A 7 kg battery lies on a foam pad in the base of a serving robot, and this part keeps it down. The datum is the middle of the pack, seen from above; y runs to the rear.

- The pack is 100 mm wide and 260 mm long. Its top would stand 2 mm above the posts if the foam were not squeezed.
- Four posts, 15.9 mm across with M6 threads, end level at x = ±66, y = ±95.
- Two terminals, 14 mm across and 8 mm high, stand on the pack at x = ±27, y = 120. They must stay free.
- At this height the drive motors' brakes come in to x = ±72, and swing with the wheels between y = -50 and +50.
- A jolt can throw the pack up with 200 N.
- 150 robots a year, one each.

All it has to do is press on a flat box, so a flat plate is enough: 3 mm steel, laser-cut and zinc plated, with no bends.

The posts set the ends, which are 156 mm wide to surround the screw holes. Carried straight through, that width would reach x = ±78 and strike the brakes at ±72. I waist the plate to 108 mm between the ends. It still covers the full width of the pack and leaves 18 mm to each brake. The plate stops at y = 109, 4 mm short of the terminals.

Screwed down on the posts, it squeezes the foam by 2 mm, and that holds the pack without rattle. A 200 N jolt, spread over the 190 mm between the posts, bends the waist with 4.8 N m, or about 29 MPa. Corners are rounded to 6 mm, as hands and leads pass close by.

The part in FreeCAD (millimetres):

```python
"""Battery cover."""

import FreeCAD as App
import Part
from FreeCAD import Vector

SIDES = (1, -1)  # left, right
CLEAR = {3: 3.4, 4: 4.5, 5: 5.5, 6: 6.6, 8: 9}  # clearance holes, ISO 273 medium; a hole of the screw's own size is tapped
GA11 = 3.04
DECK_T = GA11
BATTERY = (100, 260, 156)
COVER_POST_AT = (66, 95)


def corners(x, y):
    return [(i * x, j * y) for j in (-1, 1) for i in SIDES]


def round_holes(*groups):
    """A sketch of holes from (diameter, places)."""
    drilled = []
    for d, places in groups:
        for x, y in places:
            circle = Part.Circle(Vector(x, y, 0), Vector(0, 0, 1), d / 2)
            drilled.append(Part.Face(Part.Wire(circle.toShape())))
    return Part.makeCompound(drilled)


width, length = BATTERY[0] + 8, 2 * COVER_POST_AT[1]
cover = Part.makeBox(width, length, DECK_T, Vector(-width / 2, -length / 2, 0))

end_width = 2 * COVER_POST_AT[0] + 24
ends = [
    Part.makeBox(end_width, 28, DECK_T, Vector(-end_width / 2, y - 14, 0))
    for y in (-COVER_POST_AT[1], COVER_POST_AT[1])
]
cover = cover.multiFuse(ends).removeSplitter()

upright = [e for e in cover.Edges if e.BoundBox.ZLength > DECK_T / 2]
cover = cover.makeFillet(6, upright)

holes = round_holes((CLEAR[6], corners(*COVER_POST_AT)))
cover = cover.cut(holes.extrude(Vector(0, 0, DECK_T)))

result = cover
Part.show(result)
```
